- Function: joins the lower eyes of two lifting cylinders to the slewing head of a rock breaker. The eyes rock on it as the boom moves.
- Datum: the head's centre plane.
- Cylinder eyes: 60 wide, centred 70 to each side, with 50 bores.
- Supports, bored 50: a middle boss out to 39 each side, and outer lugs with bosses from 101 to 145.
- Far end: a keeper plate lies flat on the lug, with two 13.5 holes 28 apart, centred on the axis.
- Near end: a loose cap with one 17.5 hole; allow 0.5 of end float.
- An operator's deck blocks the far side, so the pin must come out on the near side.
- Each eye has its own grease nipple.
- Load: 134 kN from each eye, with shock; grit about.
- 40 a year.

Access settles the form. The pin has to leave on the near side while its keeper sits on the far one, so the keeper can't be part of it. The far end is flush with the lug and has two M12 holes, tapped 16 deep, for the keeper. The near end has an M16 hole, tapped 32 deep, for the cap.

The length is 290.5: the lugs' 290 and 0.5, so that the cap tightens on the pin and not on the lug.

It is 49.8 in diameter, turned from quenched and tempered 42CrMo4, then induction hardened and ground for the rocking eyes. Each eye puts 67 kN on either support. If that acts 11 mm inside the boss, the bending is 67 kN × 27 mm, or about 150 MPa, against a yield near 800.

The eyes are greased from outside, so no grease way is drilled. The far end goes in first, and has a 1 mm chamfer to find the bores.

CAD program (FreeCAD, mm):

```python
"""Lift base pin. Its far end is z = 0, 145 from the head's centre plane, and z runs toward the near side."""

import FreeCAD as App
import Part
from FreeCAD import Vector
from math import radians, tan

LEAD_IN = 1
PITCH = {6: 1, 8: 1.25, 12: 1.75, 16: 2, 20: 2.5, 24: 3}
HEAD_LUG_Y = 125
LUG_T = 20
SMALL_PIN, PIN_PLAY, END_FLOAT = 50, 0.2, 0.5
CAP_TAPPED = 32
FLAG_SCREWS, FLAG_TAPPED = ((-14, 0), (14, 0)), 16  # a bolted keeper's screws in its pin's end


def rod(diameter, start, end):
    """A cylinder between two points, for holes, ways and spigots."""
    way = Vector(*end) - Vector(*start)
    return Part.makeCylinder(diameter / 2, way.Length, Vector(*start), way)


def circles(shape):
    """The circular edges, from the lowest to the highest."""
    return sorted((e for e in shape.Edges if isinstance(e.Curve, Part.Circle)), key=lambda e: e.CenterOfMass.z)


half = HEAD_LUG_Y + LUG_T  # the deck is behind it, so it is drawn out on the near side
length = 2 * half + END_FLOAT

piece = Part.makeCylinder((SMALL_PIN - PIN_PLAY) / 2, length)
piece = piece.makeChamfer(2 * LEAD_IN, [circles(piece)[-1]])
piece = piece.makeChamfer(LEAD_IN, [circles(piece)[0]])

piece = piece.cut(rod(16, (0, 0, length), (0, 0, length - CAP_TAPPED)))
core, floor = (16 - PITCH[16]) / 2, length - (CAP_TAPPED + 8)
tip = core * tan(radians(20))
piece = piece.cut(rod(2 * core, (0, 0, floor), (0, 0, length)))
piece = piece.cut(Part.makeCone(0, core, tip, Vector(0, 0, floor - tip)))

for at in FLAG_SCREWS:
    piece = piece.cut(rod(12, (*at, 0), (*at, FLAG_TAPPED)))
    piece = piece.cut(rod(10.2, (*at, 0), (*at, FLAG_TAPPED + 6)))

result = piece.removeSplitter()
Part.show(result)
```
